A short column carries a rover's camera head above the deck. The deck has four M4 threads on a 52 mm circle round a cable port. At 158 mm above it sits the head's neck, whose 32.9 mm spigot reaches 18 mm down and has three M3 threads round it, 8 mm below that seat. Three 2.4 mm cables run up through the middle and must twist by half a turn each way as the head pans. A frame for optical markers stands round the column, 6 mm above the deck, with a 41 mm hole, two M3 screws on a 54 mm circle and 8 mm holes that clear the heads of the deck screws. The frame's screws lie to the rover's right and left, midway between the deck's threads; one of the neck's threads faces forward. Head and neck weigh about 2 kg with their centre some 300 mm above the deck; bumps reach 3 g. Two columns a year.

A bump sideways gives 2 × 9.81 × 3 × 0.3 = 18 Nm at the deck. A 40 mm tube with a 33 mm bore sees 5 MPa from that. Stiffness and the neighbours' sizes therefore decide, and 6061-T6 is enough.

The bore takes the neck's spigot with 0.1 mm of play and runs straight through. That leaves the cables the column's whole length to twist in. The 40 mm outside passes the marker frame's hole.

At the foot a 66 mm flange, 6 mm thick, takes the four deck screws. Its top is the frame's seat and holds the two M3 threads, so the frame needs no feet of its own there.

I turn tube and flange as one piece. A welded flange would save bar, but would distort the bore and soften the metal at the most loaded place.

The part in CadQuery (millimetres):

```python
"""Mast. z is the height above the ground; the deck's top lies at 540."""

import cadquery as cq

DECK_Z = 532
DECK_T = 8
DECK_TOP = DECK_Z + DECK_T
MAST_D = 40
MAST_BORE = 33
MAST_TOP = 698
MAST_FLANGE = 6
MAST_PCD = 52
MAST_SCREW_Z = 690
MARKER_Z = DECK_TOP + MAST_FLANGE
CLEAR = {2: 2.4, 2.5: 2.9, 3: 3.4, 4: 4.5, 5: 5.5}  # ISO 273 clearance holes


def make_mast():
    mast = (
        cq.Workplane("XZ")
        .polyline([
            (MAST_BORE / 2, DECK_TOP),
            (66 / 2 - 0.5, DECK_TOP),
            (66 / 2, DECK_TOP + 0.5),
            (66 / 2, MARKER_Z - 0.5),
            (66 / 2 - 0.5, MARKER_Z),
            (MAST_D / 2, MARKER_Z),
            (MAST_D / 2, MAST_TOP - 1),
            (MAST_D / 2 - 1, MAST_TOP),
            (MAST_BORE / 2 + 0.5, MAST_TOP),
            (MAST_BORE / 2, MAST_TOP - 0.5),
        ])
        .close()
        .revolve(360, (0, 0, 0), (0, 1, 0))
    )

    flange = cq.Workplane("XY", origin=(0, 0, DECK_TOP))
    deck_holes = flange.polarArray(MAST_PCD / 2, 45, 360, 4).circle(CLEAR[4] / 2).extrude(MAST_FLANGE)
    marker_holes = flange.polarArray(MAST_PCD / 2 + 1, 0, 360, 2).circle(3 / 2).extrude(MAST_FLANGE)
    mast = mast.cut(deck_holes).cut(marker_holes)

    neck_hole = cq.Workplane("YZ", origin=(0, 0, MAST_SCREW_Z)).circle(CLEAR[3] / 2).extrude(MAST_D / 2)
    for angle in (90, 210, 330):
        mast = mast.cut(neck_hole.rotate((0, 0, 0), (0, 0, 1), angle))
    return mast


result = make_mast()
```
